Design the left wall of a drone's camera pod; the right one will mirror it. Its inner face stands at x 10 from the centre line. y runs rearward, z up.

It hangs on two dampers that button into 6 mm holes in 2 mm sheet: one at x 5.5, y −42.7, sheet underside at z 42; one at x 19, y 15, underside at z 60. Each brings about 3 N.

On it sit, all with M2 screws:
- a camera, pivot at (y −28.4, z 71.6), second screw 16 mm away, to tilt over 40°
- a hot video transmitter, 20 or 25.5 mm square pattern round (−4, 59.2), turned 14° with its front end up
- spacers to the other wall at (−22, 79) and (22, 69).

Boards below reach z 35 near y 7. Behind the rear damper an arm limits the sheet to x 26 at y 20. Light, for outdoor use, 300 a year.

The dampers want level sheet and the camera an upright wall, so one 2 mm piece of 5052-H32 is cut by laser and bent twice, with 2 mm inside radius. The front tab turns inward, the rear one outward, to where each damper stands. The right wall can use the same blank, bent the other way; the 0.8 mm recess round the upper windows is then milled in the outer face.

The front damper's hole reaches 0.5 mm into the bend and would be pulled out of shape, so holes beside the bends are drilled after bending.

An arc slot of 16 mm radius lets the camera's second screw swing through 45°. Both transmitter patterns are there, with vents between them for its heat. Windows save mass round the camera.

The lower edge stays above z 40, clear of the boards even when the pod sinks. The rear tab's outer corner is cut off to pass the arm.

The part in CadQuery (millimetres):

```python
"""Left cheek. The left one; x and y are the brief's y and z, and z runs outward from 0 at its inner face. The front tab is bent inward, the rear one outward."""

import math

import cadquery as cq

M2_CLEAR = 2.2
ROUTED_R = 0.9
FRONT_DAMPER, REAR_DAMPER = (5.5, -42.7, 36), (19, 15, 54)  # the faces that the barrels stand on
DAMPER_NECK = 6
DAMPER_BARREL = 6
CHEEK_X, CHEEK_T, CHEEK_R = 10, 2, 2
FRONT_TAB, REAR_TAB = (-47.5, -37.5), (10.6, 20)
FRONT_TAB_HALF = [(1, FRONT_TAB[0], 1.5), (1, FRONT_TAB[1], 1.5)]
REAR_TAB_END = [(24.5, REAR_TAB[0], 1), (24.5, 16, 1), (20.5, REAR_TAB[1], 1)]
FRONT_BEND_Z = FRONT_DAMPER[2] + DAMPER_BARREL + CHEEK_T + CHEEK_R
REAR_BEND_Z = REAR_DAMPER[2] + DAMPER_BARREL + CHEEK_T + CHEEK_R
CHEEK_TOP = 73.5
CHEEK_BELLY = [(FRONT_TAB[1], 47.3, 1), (-23.5, 48.1, 4), (7.3, 40.4, 2.5), (8.5, 45, 2.5), (5.5, 52.5, 3), (8.8, 62.5), (8.8, REAR_BEND_Z, 0.7), (REAR_TAB[0], REAR_BEND_Z)]
CHEEK_BACK = [(REAR_TAB[1], 65.3, 0.8), (26, 65.3, 2), (26, CHEEK_TOP, 3), (3, CHEEK_TOP, 10), (-40, 87.5, 1.5), (-52, 73, 2), (-53, 68.3, 1.5), (-41.3, 52.7, 1.2), (-42.7, 50.3, 1), (FRONT_TAB[0], 50.3, 1.5)]
POD_SCREWS = [(-22, 79), (22, 69)]
CAMERA_PIVOT, CAMERA_ARC, CAMERA_TILT = (-28.4, 71.6), 16, (206, 251)  # 19 or 20 mm camera, M2, screws 16 apart; 45 degrees of tilt
CAMERA_HOLES = [(-38, 74.5), (-34.7, 73.4), (-40.5, 72), (-37.2, 70.9), (-43, 69.3), (-39.8, 68.3), (-33.8, 68.1), (-36, 65.3)]
VTX_AT, VTX_ANGLE, VTX_PATTERNS = (-4, 59.2), -14, (20, 25.5)  # video transmitter: 20 x 20 and 25.5 x 25.5, M2; a 33.5 mm case reaches down to height 38.9
VENT_AT, VENT_ANGLE = (-5.1, 58.6), -18
VTX_VENT = [(-5.6, 8.2), (0, 2), (5.6, 8.2)]
VTX_SLOT = (13.3, 11.5, 11, 2.4)  # offsets above and below, length, width
CHEEK_WINDOWS = [[(-42.5, 78.8), (-33, 76), (-38.7, 84.2)], [(-35, 83.3), (-26.5, 73.5), (-24.5, 80)], [(-33, 61.3), (-29.5, 58), (-19.3, 55.3), (-14.5, 68), (-23.5, 72)]]
CHEEK_RECESS, RECESS_DEEP = [(-43, 78.6), (-26.2, 73.1), (-24.1, 80.3), (-38.8, 84.7)], 0.8  # round the two upper windows


def outline(corners, radius=0):
    """A closed outline through the corners, each rounded by its own radius or by the common one."""
    points = [c[:2] for c in corners]
    shape = cq.Sketch().polygon([*points, points[0]])
    for c in corners:
        if r := c[2] if len(c) > 2 else radius:
            shape = shape.reset().vertices(cq.NearestToPointSelector((*c[:2], 0))).fillet(r)
    return shape.reset()


def bend(plane, inner_radius, thickness, width):
    """A quarter ring in the first quadrant of the plane, extruded by the width."""
    outer_radius = inner_radius + thickness
    m = math.sqrt(0.5)
    return (
        cq.Workplane(plane)
        .moveTo(inner_radius, 0)
        .lineTo(outer_radius, 0)
        .threePointArc((outer_radius * m, outer_radius * m), (0, outer_radius))
        .lineTo(0, inner_radius)
        .threePointArc((inner_radius * m, inner_radius * m), (inner_radius, 0))
        .close()
        .extrude(width)
    )


def tilt_point(radius, angle):
    a = math.radians(angle)
    return (CAMERA_PIVOT[0] + radius * math.cos(a), CAMERA_PIVOT[1] + radius * math.sin(a))


def tilt_slot():
    """The arc slot for the camera's tilt, with round ends."""
    start, end = CAMERA_TILT
    middle = (start + end) / 2
    inner, outer = CAMERA_ARC - M2_CLEAR / 2, CAMERA_ARC + M2_CLEAR / 2
    return (
        cq.Workplane("XY")
        .moveTo(*tilt_point(outer, start))
        .threePointArc(tilt_point(outer, middle), tilt_point(outer, end))
        .tangentArcPoint(tilt_point(inner, end), relative=False)
        .threePointArc(tilt_point(inner, middle), tilt_point(inner, start))
        .tangentArcPoint(tilt_point(outer, start), relative=False)
        .close()
        .extrude(CHEEK_T)
    )


VTX = cq.Workplane("XY", origin=(*VTX_AT, 0)).transformed(rotate=(0, 0, VTX_ANGLE))
VENT = cq.Workplane("XY", origin=(*VENT_AT, 0)).transformed(rotate=(0, 0, VENT_ANGLE))
CHEEK_HOLES = [CAMERA_PIVOT, *CAMERA_HOLES, *POD_SCREWS]

hand = 1

front_x, rear_x = CHEEK_X - CHEEK_R, CHEEK_X + CHEEK_T + CHEEK_R
front_tab, rear_tab = (
    cq.Plane(origin=(0, z - CHEEK_R - CHEEK_T, -CHEEK_X), xDir=(0, 0, 1), normal=(0, 1, 0))
    for z in (FRONT_BEND_Z, REAR_BEND_Z)
)

cheek = (
    cq.Workplane("XY")
    .placeSketch(outline([(FRONT_TAB[0], FRONT_BEND_Z), (FRONT_TAB[1], FRONT_BEND_Z), *CHEEK_BELLY, (REAR_TAB[1], REAR_BEND_Z), *CHEEK_BACK]))
    .extrude(CHEEK_T)
)

# windows, vents and slots
for window in CHEEK_WINDOWS:
    cheek = cheek.cut(cq.Workplane("XY").placeSketch(outline(window, 0.8)).extrude(CHEEK_T))
for i in range(4):
    cheek = cheek.cut(VENT.transformed(rotate=(0, 0, 90 * i)).placeSketch(outline(VTX_VENT, 1)).extrude(CHEEK_T))
cheek = cheek.cut(VENT.pushPoints([(0, VTX_SLOT[0]), (0, -VTX_SLOT[1])]).slot2D(*VTX_SLOT[2:]).extrude(CHEEK_T))
cheek = cheek.cut(tilt_slot())

cheek = cheek.cut(
    cq.Workplane("XY", origin=(0, 0, CHEEK_T)).placeSketch(outline(CHEEK_RECESS, ROUTED_R)).extrude(-RECESS_DEEP)
)

# screw holes
cheek = cheek.cut(cq.Workplane("XY").pushPoints(CHEEK_HOLES).circle(M2_CLEAR / 2).extrude(CHEEK_T))
for side in VTX_PATTERNS:
    cheek = cheek.cut(VTX.rarray(side, side, 2, 2).circle(M2_CLEAR / 2).extrude(CHEEK_T))

# bends and tabs
front_bend = cq.Plane(origin=(FRONT_TAB[0], FRONT_BEND_Z, -CHEEK_R), xDir=(0, -1, 0), normal=(-1, 0, 0))
rear_bend = cq.Plane(origin=(REAR_TAB[0], REAR_BEND_Z, CHEEK_T + CHEEK_R), xDir=(0, -1, 0), normal=(1, 0, 0))
cheek = (
    cheek
    .union(bend(front_bend, CHEEK_R, CHEEK_T, FRONT_TAB[0] - FRONT_TAB[1]))
    .union(bend(rear_bend, CHEEK_R, CHEEK_T, REAR_TAB[1] - REAR_TAB[0]))
    .union(
        cq.Workplane(front_tab)
        .placeSketch(outline([(front_x, FRONT_TAB[0]), *FRONT_TAB_HALF, (front_x, FRONT_TAB[1])]))
        .extrude(CHEEK_T)
    )
    .union(
        cq.Workplane(rear_tab)
        .placeSketch(outline([(rear_x, REAR_TAB[0]), *REAR_TAB_END, (rear_x, REAR_TAB[1])]))
        .extrude(CHEEK_T)
    )
)
for tab, damper in ((front_tab, FRONT_DAMPER), (rear_tab, REAR_DAMPER)):
    cheek = cheek.cut(
        cq.Workplane(tab)
        .workplane(offset=-CHEEK_T / 2)
        .moveTo(*damper[:2])
        .circle(DAMPER_NECK / 2)
        .extrude(2 * CHEEK_T)
    )
if hand < 0:
    cheek = cheek.mirror("XY")

result = cheek
```
